We need the top of the steel stand that carries a palletizing robot. Take the centre of its upper face as datum.

The robot stands on four feet, each with a sole about 187 × 81 mm, centred 400 mm out on the diagonals. Each foot has two M24 × 80 bolts on an 800 mm circle, 7.5° either side of the diagonal. Foot and washer take up 51 mm of the bolt. Two locating sleeves, 35 mm across, surround the bolts at 127.5° and 307.5° and stand 31 mm up into the feet.

Below are four legs of 120 mm square steel tube, centred at ±330 mm both ways. The robot tips with 12 kN m and twists with 6.4 kN m. The four soles must lie in one plane once the stand is finished. Dusty, hosed down. 400 a year.

The legs are steel tube, so the top is S235 plate welded to them, plasma-cut to 890 mm square. That leaves 55 mm outside the legs for the weld.

Welding pulls the plate out of flat. Four 200 mm pads are therefore faced afterwards, from 30 down to 29 mm, and the sleeve seats and threads are cut in the same state. The bolts have 29 mm left below the foot, so they end flush with the underside. Tipping over one diagonal pulls 12 / 0.8 = 15 kN on a foot, or 7.5 kN a bolt, which 29 mm of M24 thread carries easily.

The sleeve seats are only 5 mm deep, so those two bolts keep 24 mm of thread, one diameter. Four 40 mm holes on a 460 mm circle take the screws that hold the plate while its edge is chamfered. The outline has a 1 mm chamfer on both faces, since hands meet it.

The part in build123d (millimetres):

```python
"""Pedestal top. The origin is the centre of its underside, with z up; the brief's datum, the centre of the upper face, is at z = 30."""

import math
from typing import NamedTuple
from build123d import *

PZ = (0, 0, 1)
NZ = (0, 0, -1)
PITCH = {3: 0.5, 4: 0.7, 5: 0.8, 6: 1, 8: 1.25, 10: 1.5, 12: 1.75, 16: 2, 24: 3}
LEAD_IN = 0.8
EDGE_BREAK = 0.4


class Cut(NamedTuple):
    """Machined round features of one size. The points lie on the finished face, and way points out of the metal."""

    kind: str  # face, pocket, seat (H7), lead-in, spigot, groove, drill or tap
    way: tuple
    points: list
    d: float
    depth: float  # of a face: the height cleared above it
    other: float = 0  # the diameter that is open already; round a spigot, the diameter cleared
    fine: float = 0  # the pitch of a thread that isn't coarse
    sunk: float = 0  # the depth of the countersink on a drilled or tapped hole


def polar(r, angle, *z):
    return (r * math.cos(math.radians(angle)), r * math.sin(math.radians(angle)), *z)


def ring(r, count, *z, start=None):
    """Points evenly round a circle; they straddle the x axis unless start is given."""
    return [polar(r, (180 / count if start is None else start) + 360 * k / count, *z) for k in range(count)]


def facing(point, way, x_dir=None):
    return Plane(point, x_dir=x_dir, z_dir=way).location


TOP_W = 890
TOP_T = 30
PAD_T = TOP_T - 1  # the top under the base's feet, faced after welding
TOP_HOLES, TOP_HOLE_D = ring(230, 4), 40
TOP_EDGE = 1  # chamfer on the plasma-cut edge
FOOT_BOLTS = [polar(400, a + b) for a in (45, 135, 225, 315) for b in (-7.5, 7.5)]
SLEEVES = [FOOT_BOLTS[2], FOOT_BOLTS[6]]
SLEEVE_D = 35


def level(points, z):
    return [(x, y, z) for x, y in points]


TOP_CUTS = {
    "foot pads": Cut("face", PZ, ring(400, 4, PAD_T), 200, TOP_T - PAD_T, 1),
    "sleeve seats": Cut("seat", PZ, level(SLEEVES, PAD_T), SLEEVE_D, 5),
    "foot bolts": Cut("tap", PZ, level(FOOT_BOLTS, PAD_T), 24, PAD_T + 6),
}
TOP_MOUTHS = {  # on the underside
    f"{name} clamp holes": Cut("lead-in", NZ, level(TOP_HOLES[k::2], 0), TOP_HOLE_D, LEAD_IN) for k, name in enumerate(("first", "second"))
}


def belt(rolls):
    """The face inside a belt that runs anticlockwise round circles (x, y, r); a negative r is a hollow curve."""
    runs = []
    for (x0, y0, r0), (x1, y1, r1) in zip(rolls, rolls[1:] + rolls[:1]):
        angle = math.atan2(y1 - y0, x1 - x0) - math.acos((r0 - r1) / math.hypot(x1 - x0, y1 - y0))
        out = Vector(math.cos(angle), math.sin(angle))
        runs.append((Vector(x0, y0) + out * r0, Vector(x1, y1) + out * r1))
    edges = []
    for (a, b), (c, _) in zip(runs, runs[1:] + runs[:1]):
        edges += [Edge.make_line(a, b), Edge.make_tangent_arc(b, b - a, c)] if (c - b).length > 1e-6 else [Edge.make_line(a, b)]
    return Face(Wire(edges))


def outline(corners):
    """The face inside corners (x, y, radius), anticlockwise."""
    rolls, points = [], [Vector(x, y) for x, y, _ in corners]
    for before, at, after, (_, _, r) in zip(points[-1:] + points, points, points[1:] + points[:1], corners):
        a, b = (before - at).normalized(), (after - at).normalized()
        centre = at + (a + b) * (r / abs(a.cross(b).Z))
        rolls.append((centre.X, centre.Y, math.copysign(r, b.cross(a).Z)))
    return belt(rolls)


def spun(profile):
    """A profile of (r, z) or (r, z, corner radius), anticlockwise, revolved about z."""
    return Solid.revolve(Plane.XZ * outline([(*p, 0)[:3] for p in profile]), 360, Axis.Z)


def remove(*solids):
    add(list(solids), mode=Mode.SUBTRACT)


def plate_rims(part):
    """The outline of a flat piece, on both of its faces."""
    return [edge for face in part.faces().filter_by(Plane.XY) for edge in face.outer_wire().edges()]


def drill_point(d):
    return d / 2 / math.tan(math.radians(70))


def tap_drill(cut):
    """Diameter and depth of the hole under a thread."""
    pitch = cut.fine or PITCH[cut.d]
    return round(cut.d - pitch, 1), cut.depth + 3 * pitch


def machine(cuts):
    """Takes the machined features out of the piece that is being built."""
    shapes = []
    for cut in cuts.values():
        r, deep = cut.d / 2, -cut.depth
        mouth = [(r, -cut.sunk), (r + cut.sunk + 1, 1), (0, 1)] if cut.sunk else [(r, 1), (0, 1)]
        if cut.kind == "face":
            profile = [(0, 0), (r, 0), (r, cut.depth), (0, cut.depth)]
        elif cut.kind == "seat":
            profile = [(0, deep), (r, deep), (r, -LEAD_IN), (r + LEAD_IN, 0), (0, 0)]
        elif cut.kind == "lead-in":
            profile = [(0, deep), (r, deep), (r - deep, 0), (0, 0)]
        elif cut.kind == "spigot":
            profile = [(r, deep), (cut.other / 2, deep), (cut.other / 2, 0), (r - LEAD_IN, 0), (r, -LEAD_IN)]
        elif cut.kind == "drill":
            profile = [(0, deep - drill_point(cut.d)), (r, deep), *mouth]
        elif cut.kind == "tap":
            core, drilled = tap_drill(cut)
            profile = [(0, -drilled - drill_point(core)), (core / 2, -drilled), (core / 2, deep), (r, deep), *mouth]
        else:
            profile = [(0, deep), (r, deep), (r, 0), (0, 0)]
        shapes += [facing(point, cut.way) * spun(profile) for point in cut.points]
    remove(*shapes)


def holes(points, d):
    """Round holes in the sketch that is being drawn."""
    with Locations(*points):
        Circle(d / 2, mode=Mode.SUBTRACT)


with BuildPart() as part:
    with BuildSketch():
        RectangleRounded(TOP_W, TOP_W, 35)
        holes(TOP_HOLES, TOP_HOLE_D)  # under the base, for the screws that hold it on the router
    extrude(amount=TOP_T)
    chamfer(plate_rims(part), TOP_EDGE)
    machine(TOP_CUTS)
    machine(TOP_MOUTHS)
    chamfer(part.faces().sort_by(Axis.Z)[-1].edges().filter_by(GeomType.CIRCLE).group_by(SortBy.RADIUS)[-1], EDGE_BREAK)  # the foot pads' rims

result = part.part
```
